Design the turret that carries the shoulder of a small classroom robot arm. From the turning axis and the Ø30 disc face it stands on: two 3 mm screws, 10 mm ahead and behind, fix it, and two keys 5 × 7 × 2 mm, longer sideways, lie 8.5 mm to each side; a fixed lid round it is 1.5 mm high. The shoulder's Ø7.8 pin, 32.4 mm long under its head, turns 9.5 mm ahead and 46.9 up. It carries an arm that fills the space from 5.7 mm left to 9.7 right, where a knock puts 1.9 N m on the pin. From 21.5 mm out from the pin, the arm also has a servo cradle, 16.6 mm wide and rounded into the arm at 1.8 mm, that juts out to the left; the arm swings from 95° ahead of upright to 62.5° behind. A micro servo (case 22.8 × 12.2, 2 × 8 ear screws at 27.8 pitch) points left with its output 5.5 mm behind and 20.9 up, 6.1 mm from the case's lower end, its ears bearing 18 mm to the right, and drives a pinion of 15 mm radius whose screw is turned from the left. Yearly need: 200.

The pin needs support on both sides of the arm, so the yoke has two plates with a 16 mm gap, 0.3 mm clear of the arm on each side. Each plate is 8 mm thick. That matches the pin's length, puts the servo's ears 18 mm out, and holds their 6.5 mm deep pilot holes. The plates' round tops end 20 mm from the pin, so the end of the arm's cradle swings past the left one with 1.5 mm to spare.

The right plate has a 23.3 × 12.7 mm window for the servo. A Ø12 hole in the left one lets a screwdriver reach the pinion's screw.

The plates start 0.8 mm above the lid and join a Ø30 neck. The floor between them is 4.2 mm thick, rounded into both plates at 1.6 mm, and stays 1.7 mm under the pinion. It takes the two screws, and pockets below fit the keys.

At 200 a year this shape suits filament printing in PLA, upright on its neck with supports under the plates. Both pivot holes are reamed to Ø8 in one pass, so that they line up.

CAD program (CadQuery, mm):

```python
"""Yoke. z = 0 is 38.1 mm below the disc face that it stands on; its front is toward -x and its left toward -y."""

from math import cos, radians, sin
import cadquery as cq

SHOULDER_HEIGHT = 85
SHOULDER_AHEAD = 9.5
RUN = 0.3  # between printed faces that slide
FLOAT = 0.4  # end play at a thrust face
SEAT = 0.2  # a side, round a key
LEAD_IN = 0.4
SERVO_L, SERVO_W = 22.8, 12.2
SERVO_NOSE = 6.1  # output to the nearer end
SERVO_MID = SERVO_NOSE - SERVO_L / 2
EAR_PITCH = 27.8
EAR_NEAR, EAR_FAR = SERVO_MID + EAR_PITCH / 2, SERVO_MID - EAR_PITCH / 2
WINDOW_L, WINDOW_W = SERVO_L + 0.5, SERVO_W + 0.5  # the servo's cut-out
CLEAR = 3.4
HEAD_BORE = 6.6
EAR_PILOT, EAR_PILOT_DEPTH = 1.6, 6.5
CUP_H = 30
LID_H = 9.6
ROTOR_H = 7.8
ROTOR_LIFT = RUN  # the rotor, the disc under the yoke, turns this far above the fixed base
ROTOR_Z = CUP_H + ROTOR_LIFT
KEY_L, KEY_W, KEY_H, KEY_OFFSET = 7, 5, 2, 8.5
NECK_D, FLOOR_Z = 30, 42.3
YOKE_SCREW_PITCH, YOKE_SCREW_SEAT, PLATE_ROOT = 20, 41.3, 1.6
PLATE_T, PLATE_R, PLATE_EDGE = 8, 20, 2
PLATE_LOW = CUP_H + LID_H + 2 * FLOAT  # clear of the lid
GAP_LEFT, GAP_RIGHT = -6, 10
PLATE_BROW, PLATE_CHIN = 41, 210  # where the round top ends, degrees from +x
PLATE_BACK = [(12, 85), (22, 72), (24, 65), (18.5, 47.5)]
PLATE_BACK_R = 8
PLATE_HEEL = [(14.5, 44), (12, PLATE_LOW)]
PLATE_FRONT = [(-16.5, 62), (-12, 47.5)]
PLATE_TOE = [(-8, 43.5), (-2.5, PLATE_LOW)]
ACCESS_D = 12
NECK_FLARE = [(NECK_D / 2, 43), (24, 48.5)]  # the left plate grows out of the neck
NECK_BLEND = 3
SHOULDER_MODULE = 1
PINION_TEETH = 28
SECTOR_TEETH = 32
SHOULDER_CENTRES = SHOULDER_MODULE * (PINION_TEETH + SECTOR_TEETH) / 2
PINION_SLANT = 30  # line of centres from upright
PINION_X = SHOULDER_CENTRES * sin(radians(PINION_SLANT)) - SHOULDER_AHEAD
PINION_Z = SHOULDER_HEIGHT - SHOULDER_CENTRES * cos(radians(PINION_SLANT))
PIN_HOLE = 8


def polar(r, angle, about=(0, 0)):
    return about[0] + r * cos(radians(angle)), about[1] + r * sin(radians(angle))


def side(y):
    """A link's side plane at y: sketch x is x, sketch y is z, and the normal points to the left."""
    return cq.Workplane("XZ", origin=(0, y, 0))


def bore(d, depth):
    """A hole down from z = 0 with a lead-in at both ends."""
    r = d / 2
    return (
        cq.Workplane("XZ")
        .polyline([
            (0, 0), (0, -depth), (r + LEAD_IN, -depth),
            (r, LEAD_IN - depth), (r, -LEAD_IN), (r + LEAD_IN, 0),
        ])
        .close()
        .revolve(360, (0, 0), (0, 1))
    )


def servo_seat(depth, ears):
    """Window and pilot holes for a servo whose ears bear on z = 0 and whose output points up through it."""
    w = WINDOW_W / 2
    window = (
        cq.Workplane("YZ", origin=(SERVO_MID, 0, 0))
        .polyline([
            (-w - LEAD_IN, 0), (w + LEAD_IN, 0), (w, LEAD_IN),
            (w, depth), (-w, depth), (-w, LEAD_IN),
        ])
        .close()
        .extrude(WINDOW_L / 2, both=True)
    )
    pilots = (
        cq.Workplane("XY")
        .pushPoints([(x, 0) for x in ears])
        .circle(EAR_PILOT / 2)
        .extrude(EAR_PILOT_DEPTH)
    )
    return window.union(pilots)


SHOULDER_SEAT = cq.Location(
    cq.Plane((PINION_X, GAP_RIGHT + PLATE_T, PINION_Z), (0, 0, -1), (0, -1, 0))
)

pivot = (-SHOULDER_AHEAD, SHOULDER_HEIGHT)
brow, chin = polar(PLATE_R, PLATE_BROW, pivot), polar(PLATE_R, PLATE_CHIN, pivot)
low = ROTOR_Z + ROTOR_H

plate = (
    side(0)
    .moveTo(*chin)
    .threePointArc(polar(PLATE_R, 90, pivot), brow)
    .threePointArc(*PLATE_BACK[:2])
    .radiusArc(PLATE_BACK[2], PLATE_BACK_R)
    .lineTo(*PLATE_BACK[3])
    .threePointArc(*PLATE_HEEL)
    .lineTo(*PLATE_TOE[-1])
    .threePointArc(PLATE_TOE[0], PLATE_FRONT[-1])
    .threePointArc(PLATE_FRONT[0], chin)
    .close()
    .extrude(PLATE_T / 2, both=True)
    .faces("|Y")
    .edges()
    .fillet(PLATE_EDGE)
)

left_mid = GAP_LEFT - PLATE_T / 2
blend = cq.Workplane(
    obj=cq.Solid.makeCone(
        NECK_D / 2,
        PLATE_T - GAP_LEFT - 0.5,
        NECK_BLEND,
        pnt=cq.Vector(0, 0, FLOOR_Z + PLATE_ROOT),
        dir=cq.Vector(0, 0, 1),
    )
).intersect(
    side(left_mid).center(0, FLOOR_Z).rect(2 * NECK_D, 2 * NECK_D).extrude(NECK_D)
)
flare = (
    cq.Workplane("XZ")
    .polyline([(NECK_D / 2, low), (NECK_FLARE[-1][0], low), *NECK_FLARE[::-1]])
    .close()
    .revolve(360, (0, 0), (0, 1))
)
left = blend.union(plate.translate((0, left_mid, 0))).cut(flare)

# The floor between the plates, rounded into both
gap = (
    cq.Workplane("XY")
    .box(2 * NECK_D, GAP_RIGHT - GAP_LEFT, 4 * PLATE_ROOT, centered=(True, False, False))
    .edges("|X")
    .fillet(PLATE_ROOT)
    .translate((0, GAP_LEFT, FLOOR_Z))
)
yoke = (
    cq.Workplane("XY", origin=(0, 0, low))
    .circle(NECK_D / 2)
    .extrude(FLOOR_Z + PLATE_ROOT - low)
    .cut(gap)
    .union(left)
    .union(plate.translate((0, GAP_RIGHT + PLATE_T / 2, 0)))
)

pin_hole = bore(PIN_HOLE, PLATE_T).val()
for y in (GAP_LEFT - PLATE_T, GAP_RIGHT):
    yoke = yoke.cut(cq.Workplane(obj=pin_hole.moved(side(y).center(*pivot).plane.location)))
yoke = yoke.cut(
    side(GAP_LEFT).center(PINION_X, PINION_Z).circle(ACCESS_D / 2).extrude(PLATE_T)
)
seat = servo_seat(PLATE_T, (EAR_NEAR, EAR_FAR)).val()
yoke = yoke.cut(cq.Workplane(obj=seat.moved(SHOULDER_SEAT)))

yoke = (
    yoke.copyWorkplane(cq.Workplane("XY", origin=(0, 0, FLOOR_Z)))
    .pushPoints([(-YOKE_SCREW_PITCH / 2, 0), (YOKE_SCREW_PITCH / 2, 0)])
    .cboreHole(CLEAR, HEAD_BORE, FLOOR_Z - YOKE_SCREW_SEAT, FLOOR_Z - low)
)

# Pockets for the rotor's keys
pockets = (
    cq.Workplane("XY", origin=(0, 0, low))
    .pushPoints([(0, -KEY_OFFSET), (0, KEY_OFFSET)])
    .rect(KEY_W + 2 * SEAT, KEY_L + 2 * SEAT)
    .extrude(KEY_H + LEAD_IN)
)
result = yoke.cut(pockets)
```
